- Links the drive nut of a linear actuator to the eye bolt on the machine's lever.
- Datum: floor of the nut's socket, measured forward.
- Socket: 19 mm deep, M14 x 1 from its mouth to 1.5 mm above the floor, then 13 mm bore.
- Lead screw: 10 mm across, reaches up to 31.4 mm forward of the datum.
- Guide bush: 14 mm bore, 20 mm long. Over the travel it covers the rod from 21 to 69 mm.
- A wiper lip works on the rod up to 75 mm.
- Eye bolt M8, normally 11.6 mm deep and adjustable by 2 mm either way, with a lock nut. Tightening it mustn't twist the guide.
- Load: 860 N, push or pull, at stall.
- Board dust, splashes. 5,000 a year.

The rod is long, and only its skin sees wear, so it is 6061 aluminium, turned from both ends and hard-anodised with the threads masked. At 13.95 mm it slides in the bush with 0.05 mm play.

A bore of 10.5 mm, 33 mm deep, swallows the screw and leaves 1.6 mm at its tip. The thinnest wall is at the relief in front of the M14 thread, 12.6 mm outside: 860 / 38 = 23 MPa.

The plain surface starts exactly 21 mm from the datum, so the bush is still filled at the outer stop. Behind the thread a plain pilot passes the socket's untapped end and seats on its floor, which fixes the length.

At 82.5 mm the front end stands clear of the wiper. The last 7 mm has two flats, 12 mm across, for a spanner that holds against the lock nut. They begin 0.5 mm beyond the wiper's reach. The M8 thread is 16 mm deep, enough for the eye's adjustment.

The part in FreeCAD (millimetres):

```python
"""Push rod."""

import FreeCAD as App
import Part
from FreeCAD import Vector

SOCKET_L = 19
ROD_D = 14
ROD_AF = 12
ROD_FLAT_L = 7
ROD_L, ROD_PLAY, ROD_BORE, ROD_BORE_L, ROD_RELIEF = 82.5, 0.05, 10.5, 33, 2
ROD_PILOT, ROD_PILOT_L = 12.6, 4.5  # it passes the tap's lead and seats on the socket's floor
EYE_THREAD, EYE_THREAD_L, EYE_CORE, EYE_DRILL_L = 8, 16, 6.8, 20  # M8, depths


def turned(*profile):
    """A round body from its (diameter, z) corners."""
    points = [Vector(d / 2, 0, z) for d, z in profile]
    face = Part.Face(Part.makePolygon(points + points[:1]))
    return face.revolve(Vector(0, 0, 0), Vector(0, 0, 1), 360)


def rod_profile():
    """Diameter and z from the eye's end to the M14 x 1 thread and its pilot."""
    d, thread, pilot = ROD_D - ROD_PLAY, ROD_L - SOCKET_L, ROD_L - ROD_PILOT_L
    return [(d - 0.6, 0), (d, 0.8), (d, thread - ROD_RELIEF), (ROD_PILOT, thread - ROD_RELIEF), (ROD_PILOT, thread), (ROD_D, thread),
            (ROD_D, pilot - 0.7), (ROD_PILOT, pilot), (ROD_PILOT, ROD_L)]


rod = turned((0, 0), *rod_profile(), (0, ROD_L))
rod = rod.cut(Part.makeCylinder(EYE_THREAD / 2, EYE_THREAD_L))
rod = rod.cut(Part.makeCylinder(EYE_CORE / 2, EYE_DRILL_L))
rod = rod.cut(Part.makeCylinder(ROD_BORE / 2, ROD_BORE_L, Vector(0, 0, ROD_L - ROD_BORE_L)))

# spanner flats
flats = [
    Part.makeBox(2, ROD_D, ROD_FLAT_L, Vector(x, -ROD_D / 2, 0))
    for x in (-ROD_AF / 2 - 2, ROD_AF / 2)
]

result = rod.cut(flats)
Part.show(result)
```
